Closes the rear of a 40 mm bore air cylinder, feeds it air and carries its pivot. Zero is the outer shoulder; plus points into the cylinder.

- Barrel: 45 mm outside, 41.5 mm bore, socket ending at +33. Its rim is turned in at 60 degrees to 39 mm, between +24.8 and +27.5, to be locked for good.
- O-ring 38.5 x 1.5 in that bore.
- Snap-in stop ring: 28.8 mm body, 30.4 mm flange 2.9 mm high, 6 mm high, 1.5 mm beyond +33.
- The piston's 13 mm bolt head reaches +25.
- R1/4 taper fitting from the side at +11, thread up to 11 mm.
- 12 mm pivot pin at -15, square to the port, in a bracket for a 20 mm tongue, 20 mm deep behind the pin.
- Alternatively, a 30 mm bracket hole and M30x2 nut.
- Hard stops: 3.4 kN on pin, 4.4 kN on barrel joint.
- 30,000 a year.

One piece of 6061-T6 bar does it all, since nearly every face is round: it is turned, then the flats, pivot and port are milled and the whole is anodised.

The M30 stub is 27 mm long, so 6 mm of metal remains behind the pin hole. Flats make it a 20 mm tongue. The pin bears at 3,400 / (12 × 19) = 15 MPa.

An 18 mm cavity clears the bolt head and meets the 4.5 mm air passage. The port is 12.5 mm deep, with a relief below 11 mm of full thread so that a fitting meets no unfinished turn.

The spigot, 41.42 mm across, carries the O-ring in a 39.1 mm groove, which squeezes its cord by 0.3 mm. An undercut recess, 29 mm at the mouth and 30.6 mm behind, holds the stop ring. Behind the barrel's rim a notch frees a thin lip. At assembly it is rolled over the rim and locks it in.

CAD program (CadQuery, mm):

```python
"""Rear cover."""

import math
import cadquery as cq

BODY_D = 45
COVER_L = 22
EDGE = 0.5  # broken edges and lead-ins
MOUNT_D = 30  # M30x2
MOUNT_CHAMFER = 1.5
STUB_L = 27
STUB_FLATS = 20  # +-0.07
PIVOT_D = 12  # H7, for a 12 pin
PIVOT_FROM_END = 12
PIVOT_FROM_SHOULDER = STUB_L - PIVOT_FROM_END
PORT_D = 13.16
PORT_MOUTH = 14.5
PORT_FROM_SHOULDER = 11
PORT_THREAD_L = 11  # full thread, as long as the longest R1/4 end
PORT_RELIEF_D = 13.5  # the thread runs out freely, so a fitting meets no unfinished turn
PORT_DEPTH = 12.5
PASSAGE_D = 4.5
REAR_CAVITY_D = 18
CAVITY_END = 6.5  # rear cover, from its shoulder
DRILL_POINT = 118
SPIGOT_L = 11
SOCKET_D = 41.5  # the barrel's thinned end
SPIGOT_D = SOCKET_D - 0.08  # slides in
JOINT_GROOVE_D = 39.1
JOINT_RING_AT = 8.2
ROLL_ANGLE = 60
ROLL_ROOT_D = 39
ROLL_START = 4.5  # where the barrel turns in
NOTCH_DEPTH = 1.8  # turned behind the cover's lip; it opens as the roller lays the lip over the barrel
NOTCH_LEAN = 0.3
NOTCH_FLOOR = 0.6  # a blade's width in place of a sharp root
LIP_CREST = 3.4
LIP_TIP = 4.1
BUTT = 2.45  # where barrel and lip butt before rolling; the straight rim holds the metal of the rolled one
COLLAR_D = 47  # before rolling the lip stands upright, as a thin collar of the same volume
COLLAR_T = 1  # at its edge
ROLL_SLOPE = math.tan(math.radians(ROLL_ANGLE))
ROLL_TIP = ROLL_START - (BODY_D - ROLL_ROOT_D) / 2 / ROLL_SLOPE
ROLL_KNEE = ROLL_START + (BODY_D - SOCKET_D) / 2 * math.tan(math.radians(ROLL_ANGLE / 2))
ROLL_HEEL = ROLL_KNEE - (SOCKET_D - ROLL_ROOT_D) / 2 / ROLL_SLOPE
COVER_END = COVER_L + SPIGOT_L
RECESS_MOUTH_D = 29
RECESS_D = 30.6
RECESS_LIP = 1.5
RECESS_DEPTH = 4.5
ORING_GROOVE_W = 2


def half_section(*corners):
    """A sketch to revolve about z, from (radius, z) corners."""
    return cq.Workplane("XZ").polyline(corners).close()


def band(inner_d, outer_d, start, width):
    """The half section of a plain ring or groove."""
    return half_section((inner_d / 2, start), (outer_d / 2, start), (outer_d / 2, start + width), (inner_d / 2, start + width))


def drill_point(d):
    return d / 2 / math.tan(math.radians(DRILL_POINT / 2))


def cover_body(rolled):
    """The cover without its stub, pivot hole and cavity. The shoulder is at z = 0, the spigot points to +z and the port to +x."""
    r, root = BODY_D / 2, ROLL_ROOT_D / 2
    if rolled:
        lip = [(r, LIP_CREST), (r - (ROLL_START - LIP_TIP) * ROLL_SLOPE, LIP_TIP), (root, ROLL_TIP)]
    else:
        lip = [(COLLAR_D / 2, BUTT - COLLAR_T), (COLLAR_D / 2, BUTT), (root, BUTT)]
    joint = [(r, 0), (r - NOTCH_DEPTH, NOTCH_LEAN), (r - NOTCH_DEPTH, NOTCH_LEAN + NOTCH_FLOOR), *lip, (root, ROLL_HEEL), (SPIGOT_D / 2, ROLL_KNEE)]
    body = half_section(
        (0, 0), (r, 0), *[(radius, COVER_L + s) for radius, s in joint], (SPIGOT_D / 2, COVER_END), (0, COVER_END)
    ).revolve()
    # O-ring groove in the spigot
    body = body.cut(band(JOINT_GROOVE_D, BODY_D, COVER_L + JOINT_RING_AT - ORING_GROOVE_W / 2, ORING_GROOVE_W).revolve())
    # Undercut recess for the stop ring
    mouth = cq.Workplane("XY", origin=(0, 0, COVER_END)).circle(RECESS_MOUTH_D / 2).extrude(-RECESS_DEPTH)
    undercut = (
        cq.Workplane("XY", origin=(0, 0, COVER_END - RECESS_LIP))
        .circle(RECESS_D / 2)
        .extrude(-(RECESS_DEPTH - RECESS_LIP))
    )
    body = body.cut(mouth).cut(undercut)
    body = body.faces("<Z or >Z").edges().chamfer(EDGE)
    # Flat-floored port, its passage to the cavity, and its thread relief
    port = cq.Workplane("YZ", origin=(r, 0, PORT_FROM_SHOULDER))
    passage = port.circle(PASSAGE_D / 2).extrude(-(r - REAR_CAVITY_D / 4))
    relief = (
        cq.Workplane("YZ", origin=(r - PORT_DEPTH, 0, PORT_FROM_SHOULDER))
        .circle(PORT_RELIEF_D / 2)
        .extrude(PORT_DEPTH - PORT_THREAD_L)
    )
    return (
        body.copyWorkplane(port)
        .pushPoints([(0, 0)])
        .cskHole(PORT_D, PORT_MOUTH, 90, PORT_DEPTH)
        .cut(passage)
        .cut(relief)
    )


rolled = True  # the lip as it lies after assembly; False gives the cover as turned, with its collar upright

# Threaded stub with two flats
flats = (
    cq.Workplane("XY")
    .rarray(1, STUB_FLATS + MOUNT_D, 1, 2)
    .rect(MOUNT_D, MOUNT_D)
    .extrude(-STUB_L)
)
stub = (
    cq.Workplane("XY")
    .circle(MOUNT_D / 2)
    .extrude(-STUB_L)
    .faces("<Z").edges().chamfer(MOUNT_CHAMFER)
    .cut(flats)
    .faces("<Z").edges("|X").chamfer(EDGE)
)

# Pivot hole, chamfered at both flats
pivot = (
    cq.Workplane("XZ", origin=(0, STUB_FLATS / 2, -PIVOT_FROM_SHOULDER))
    .circle(PIVOT_D / 2)
    .extrude(STUB_FLATS)
)
stub = stub.cut(pivot).faces("<Y or >Y").edges("%CIRCLE").chamfer(EDGE)

# Drilled cavity: it meets the passage and takes the head of the piston bolt
cavity = half_section(
    (0, CAVITY_END - drill_point(REAR_CAVITY_D)),
    (REAR_CAVITY_D / 2, CAVITY_END),
    (REAR_CAVITY_D / 2, COVER_END),
    (0, COVER_END),
).revolve()

result = cover_body(rolled).union(stub).cut(cavity)
```
